Fridges and painted machines lie against the front rails of our hand truck, and they mustn't get scratched. Please design the cover for those rails.

Each rail is an upright 25 mm tube, powder coated, straight up to 1,568 mm above the floor. The nose plate's back covers it up to 100 mm. Cover it from there to at least 1,400 mm. Flat bars are welded between the rails, starting 6 mm behind the rail's axis, and the cover has to pass in front of them.

A leaned load presses with up to 1,900 N along each rail. The load strap, 50 mm wide, comes from behind the rail and bends round the cover's outer side and front under up to 1,000 N. It will see rain and sun. There are two on each truck, 4,000 a year.

The section is the same all the way up, so it is an extrusion: PVC, cut to 1,383 mm. It starts 2 mm above the nose plate's back and ends at 1,485 mm.

It is 30 mm wide and its face stands 18 mm ahead of the rail's axis. The space between face and rail is hollow, with 1.5 mm walls, so the face gives a little under the machine and the piece stays light. The pressure is low: 1,900 N over 1,383 x 22 mm, the flat between the rounded corners, is 0.06 MPa. The front corners have a 4 mm radius, because the strap bends round them.

With its walls alone, the hollow would be too weak for the strap. 1,000 N over 50 mm is 20 N per mm, which pulls the face sideways. Each side wall would take 10 N per mm at a height of about 12 mm, a bending moment of 10 x 12 / 2 = 60 N mm per mm. In a 1.5 mm wall that is 6 x 60 / 1.5² = 160 MPa, and PVC yields at about 50 MPa. So each front corner has a 2 mm web, running at 45 degrees to the wall round the rail. It takes the corner's 28 N per mm straight to the rail, at 14 MPa. The strap also turns over the outer rear edge of the lip, and a square edge would chafe it, so the lips have a 2 mm radius there.

Two lips reach 4.5 mm behind the rail's axis, which clears the bars by 1.5 mm. They leave a mouth of 23.5 mm, so the cover snaps over the 25 mm tube. The webs make it stiffer, so it is pressed on from one end, a little at a time. The bore is 25.2 mm, so it fits over the coated tube, and glue keeps the cover from sliding or being pulled off.

The part in FreeCAD (millimetres):

```python
"""Front bumper. Z = 0 is its lower end, 102 mm above the floor; the Z axis is the rail's axis, and the face looks to -Y."""

import FreeCAD as App
import Part
from FreeCAD import Vector

RAIL_D = 25
BUMPER_WALL = 1.5
CORNER_WEB = 2
NOSE_H = 100
BUMPER_W = 30
BUMPER_FACE = 18
BUMPER_LIP = 4.5
BUMPER_TOP = 1485
RAIL_R = RAIL_D / 2
FRONT_BUMPER_Z = NOSE_H + 2
length = BUMPER_TOP - FRONT_BUMPER_Z


def upright_edges(shape):
    return [e for e in shape.Edges if e.BoundBox.ZLength > length / 2]


rail = Part.makeCylinder(RAIL_R + 0.1, length)  # with room for glue
rail_wall = Part.makeCylinder(RAIL_R + 0.1 + BUMPER_WALL, length)

# Webs take the strap's pull from the front corners to the wall round the rail
corner_x, corner_y = BUMPER_W / 2 - 4, 4 - BUMPER_FACE  # centre of a front corner's radius
web = Part.makeBox(CORNER_WEB, 20, length, Vector(-CORNER_WEB / 2, -10, 0))
left_web = web.rotated(Vector(0, 0, 0), Vector(0, 0, 1), -45).translated(Vector(-corner_x, corner_y, 0))
right_web = web.rotated(Vector(0, 0, 0), Vector(0, 0, 1), 45).translated(Vector(corner_x, corner_y, 0))

hollow = Part.makeBox(
    BUMPER_W - 2 * BUMPER_WALL,
    BUMPER_FACE,
    length,
    Vector(BUMPER_WALL - BUMPER_W / 2, BUMPER_WALL - BUMPER_FACE, 0),
)
hollow = hollow.cut(rail_wall).cut(left_web).cut(right_web)
pockets = [s.makeFillet(0.5, upright_edges(s)) for s in hollow.Solids]

bumper = Part.makeBox(BUMPER_W, BUMPER_FACE + BUMPER_LIP, length, Vector(-BUMPER_W / 2, -BUMPER_FACE, 0))
bumper = bumper.makeFillet(4, [e for e in upright_edges(bumper) if e.CenterOfMass.y < 0])
bumper = bumper.makeFillet(2, [e for e in upright_edges(bumper) if e.CenterOfMass.y > BUMPER_LIP - 0.1])  # the strap turns over the lip here
bumper = bumper.cut(rail)
for pocket in pockets:
    bumper = bumper.cut(pocket)

result = bumper.removeSplitter()
Part.show(result)
```
